The last gear in a small robot's track drive sits on the drum's hub and turns it at about 470 rpm with up to 21 mN m. Along the axis, the drum's face is at 9.0 mm and its hub ends at 11.8. The hub is 8.1 mm across with two flats 7.1 apart at its root, and tapers by 1° a side. The mating nylon pinion has 9 teeth of module 1, a pressure angle of 20° and a profile shift of +0.3, on a centre distance of 13.5 mm; the reduction is 2:1. A larger wheel on the pinion's shaft passes across at 12.7. There is no lubrication and the drive should be quiet. 400,000 are needed a year.

A 2:1 reduction from 9 teeth asks for 18. The pinion's shift of +0.3 is balanced with −0.3 here, which keeps the standard 13.5 mm centres; the wheel is 19.4 mm over its tips. Acetal runs dry and quietly against nylon, and moulding gives the teeth directly. They lie in one half of the tool, with the gate on the hub.

At 21 mN m the tooth force is 21/9 = 2.3 N. With the −0.3 shift a tooth is 1.26 mm thick at its root, 2.25 mm below the tip. Over a 2.7 mm face, that force at the tip bends the root with 6 × 2.3 × 2.25/(2.7 × 1.26²), about 7 MPa, so the load is no concern.

The bore has the hub's shape, 8.02 mm and 7.02 across the flats. It slips on at the hub's tip and tightens by 0.08 mm at the root; the flats carry the torque. A 12 mm boss, 0.5 high, stops on the drum and holds the teeth clear of it. The outer face is at 12.2, so the wheel passing at 12.7 keeps the gear from working off.

The part in FreeCAD (millimetres):

```python
"""Drum gear. Tight on the hub's flats; the larger wheel on the pinion's shaft keeps it from walking off."""

import math
import FreeCAD as App
import Part
from FreeCAD import Vector

DRAFT = 0.7
DRUM_W = 9
HUB_D = 8
HUB_FLATS = 7
COARSE = 1
DRUM_TEETH = 18
SHIFT = 0.3
COARSE_FACE = (9.5, 12.2)


def slope(length, angle=DRAFT):
    return length * math.tan(math.radians(angle))


def post(d, z0, z1):
    """A round boss or core pin that is d across at z0 and narrows toward z1."""
    length = abs(z1 - z0)
    return Part.makeCone(d / 2, d / 2 - slope(length), length, Vector(0, 0, z0), Vector(0, 0, z1 - z0))


def gear(module, teeth, shift=0, backlash=0.1, turn=0):
    """An involute spur gear of 20 degrees, with a tooth at the angle turn."""
    pressure, pitch = math.radians(20), module * teeth / 2
    base, tip, root = pitch * math.cos(pressure), pitch + module * (1 + shift - 0.1 * (shift > 0)), pitch - module * (1.25 - shift)
    involute = lambda a: math.tan(a) - a
    half = lambda r: (math.pi / 2 + 2 * shift * math.tan(pressure) - backlash) / teeth + involute(pressure) - involute(math.acos(min(base / r, 1)))
    at = lambda r, a: Vector(r * math.cos(a), r * math.sin(a), 0)
    radii = [max(base, root) + (tip - max(base, root)) * f for f in (0, 0.15, 0.4, 0.7, 1)]
    edges = []
    for k in range(teeth):
        a, step = math.radians(turn) + 2 * math.pi * k / teeth, 2 * math.pi / teeth
        rising, falling = Part.BSplineCurve(), Part.BSplineCurve()
        rising.interpolate([at(r, a - half(r)) for r in radii])
        falling.interpolate([at(r, a + half(r)) for r in reversed(radii)])
        if root < base:
            edges.append(Part.LineSegment(at(root, a - half(root)), at(base, a - half(root))).toShape())
        edges.append(rising.toShape())
        edges.append(Part.Arc(at(tip, a - half(tip)), at(tip, a), at(tip, a + half(tip))).toShape())
        edges.append(falling.toShape())
        if root < base:
            edges.append(Part.LineSegment(at(base, a + half(root)), at(root, a + half(root))).toShape())
        edges.append(Part.Arc(at(root, a + half(root)), at(root, a + step / 2), at(root, a + step - half(root))).toShape())
    return Part.Face(Part.Wire(edges))


def hub(grow, height):
    width = HUB_FLATS + grow
    flats = Part.makeBox(width, 2 * HUB_D, height, Vector(-width / 2, -HUB_D, 0))
    return Part.makeCylinder((HUB_D + grow) / 2, height).common(flats)


wheel = gear(COARSE, DRUM_TEETH, -SHIFT).extrude(Vector(0, 0, COARSE_FACE[1] - COARSE_FACE[0]))
wheel.translate(Vector(0, 0, COARSE_FACE[0]))
wheel = wheel.fuse(post(HUB_D + 4, COARSE_FACE[0], DRUM_W)).removeSplitter()
wheel = wheel.cut(hub(0.02, 20)).removeSplitter()

result = wheel
Part.show(result)
```
